A suction nozzle has to be held in line with a screwdriver bit, and this arm joins it to a slide behind; the yearly need is 300. From the bit's axis and the slide's lower face, that face is 20 mm wide and reaches from 26 to 34 back, with M3 threads at ±5, 30 back; the nozzle's 10 mm spigot, 8 long, enters from below up to its shoulder, 11 down; and a bronze bush, 7 mm outside with 3 mm to be seated and a 10 mm flange, guides the bit from above. The nozzle must be exchangeable, its place must adjust slightly to the bit, and a blocked nozzle can push it upward with 110 N.

Bush and spigot must share one axis, or the bit would rub in the nozzle. Both bores are therefore made in one block, milled from 6061-T6: 7 mm right through for the bush, opened to 10 mm over the lower 8 mm for the spigot. The step leaves exactly the bush's 3 mm seat.

The arm is 19 mm wide, 43 long and 11 thick. Two 3.4 mm holes for M3 screws give 0.2 mm of movement each way. The bush finds the bit first, and then the screws are tightened.

An upward push pries the arm about the slide's front edge: 110 × 26 / 4 = 715 N, or about 360 N a screw, which M3 holds.

An M3 set screw from the side grips the spigot, so the nozzle comes off without losing the alignment.

CAD program (FreeCAD, mm):

```python
"""Nozzle holder. The bit's axis stands at x = 0, y = 304, and the slide's lower face lies at z = 309; y runs back and z up."""

import FreeCAD as App
import Part
from FreeCAD import Vector

CLEAR = {3: 3.4, 4: 4.5, 5: 5.5, 6: 6.6}
BLOCK = (42.1, 32, 16)
BIT_Y = 304
SLIDE_Y = 354
FACE_Y = SLIDE_Y - BLOCK[2]
HOLDER_HALF, HOLDER_FRONT, HOLDER_Z, HOLDER_SCREWS, SPIGOT = 9.5, 295, (298, 309), [(-5, 334), (5, 334)], (10, 8)
GUIDE_BUSH = (4.03, 7, 10, 2)  # the bit's bush in the holder: bore, outside, flange and its height
X = Vector(1, 0, 0)
Z = Vector(0, 0, 1)


def level(points, z):
    return [(x, y, z) for x, y in points]


def drill(shape, points, way, d, depth):
    return shape.cut([Part.makeCylinder(d / 2, depth, Vector(*p), way) for p in points])


def lead_in(shape, points, way, d, size=0.5):
    return shape.cut([Part.makeCone(d / 2 + size, d / 2, size, Vector(*p), way) for p in points])


SET_SCREW_Z = HOLDER_Z[0] + SPIGOT[1] / 2


def make_nozzle_holder():
    low, top = HOLDER_Z
    holder = Part.makeBox(2 * HOLDER_HALF, FACE_Y - HOLDER_FRONT, top - low, Vector(-HOLDER_HALF, HOLDER_FRONT, low))
    front_corners = [
        e
        for e in holder.Edges
        if abs(abs(e.CenterOfMass.x) - HOLDER_HALF) < 1e-3 and abs(e.CenterOfMass.y - HOLDER_FRONT) < 1e-3
    ]
    holder = holder.makeFillet(2, front_corners)
    holder = drill(holder, [(0, BIT_Y, low)], Z, GUIDE_BUSH[1], top - low)
    holder = drill(holder, [(0, BIT_Y, low)], Z, *SPIGOT)
    holder = lead_in(holder, [(0, BIT_Y, low)], Z, SPIGOT[0])
    holder = drill(holder, level(HOLDER_SCREWS, low), Z, CLEAR[3], top - low)
    holder = drill(holder, [(-HOLDER_HALF, BIT_Y, SET_SCREW_Z)], X, 3, HOLDER_HALF)
    return holder.removeSplitter()


result = make_nozzle_holder()
Part.show(result)
```
